Inside the chest of a 6 m outdoor dinosaur figure, the soft skin needs a rib to be glued to, 30 a year. Measured from the skin's widest line, its inside at this station is 414 mm to each side, 457 down and 605 up; upright 8 mm stays cross the rib 154 mm either side of the centre plane, above and below, 8 mm ties butt against it at the widest line, and an 8 mm rod along the back is welded under its top. The next ribs are 310 mm ahead and 340 mm behind, so a side wind of 20 m/s puts about 85 N on this one.

The skin needs a continuous line to bond to, and the load is small, so a bent rod does the work of a cut plate frame with far less steel. I take 8 mm S235 rod. Treated as a straight bar between the stays, 0.98 m apart, it sees 85 x 0.98 / 8 = 10.4 N m. On 50 mm³ that is 207 MPa, just under yield, and the curve and the foam both relieve it.

The rod's middle runs 3 mm inside the foam's room, so its outer edge presses 1 mm into the skin and leaves no gap for the glue. The egg shape is made of eight 45° arcs that meet without corners, with radii of 381, 484, 737 and 276 mm from the bottom to the top on each side. All lie in one plane. The ends meet at the bottom with a 1 mm gap for the weld.

The model, in FreeCAD:

```python
"""Rib hoop, drawn lying flat: y is up in the figure, and the origin is on the centre plane at the skin's widest line."""

import math
import FreeCAD as App
import Part
from FreeCAD import Vector

HOOP_D, HOOP_IN = 8, 3  # the middle of a hoop lies so far inside the foam's room


def polar(radius, angle):
    return Vector(radius * math.cos(math.radians(angle)), radius * math.sin(math.radians(angle)), 0)


half, low, mid, high = 414 - HOOP_IN, 1478 + HOOP_IN, 1935, 2540 - HOOP_IN


def egg_arcs(half, low, mid, high):
    """The radii of the eight 45 degree arcs that make an egg-shaped hoop, from its bottom."""
    c = math.sqrt(0.5)
    (r0, r1), (r3, r2) = [((half * c - h * (1 - c)) / (2 * c - 1), (h * c - half * (1 - c)) / (2 * c - 1)) for h in (mid - low, high - mid)]
    return [r0, r1, r2, r3, r3, r2, r1, r0]


r0, r1, r2, r3 = egg_arcs(half, low, mid, high)[:4]
# each move as (angle, radius); the two arcs at the top are one
moves = [(45, r0), (45, r1), (45, r2), (90, r3), (45, r2), (45, r1),
         (45 - math.degrees(1 / r0), r0)]  # the ends stand 1 apart, for the weld

start = Vector(0, low - mid, 0)
at, heading = start, 0
path = []
for angle, radius in moves:
    centre = at + polar(radius, heading + 90)
    middle = centre + polar(radius, heading - 90 + angle / 2)
    end = centre + polar(radius, heading - 90 + angle)
    path.append(Part.Arc(at, middle, end).toShape())
    at = end
    heading += angle

profile = Part.Wire(Part.Circle(start, Vector(1, 0, 0), HOOP_D / 2).toShape())
result = Part.Wire(path).makePipeShell([profile], True, False)
Part.show(result)
```
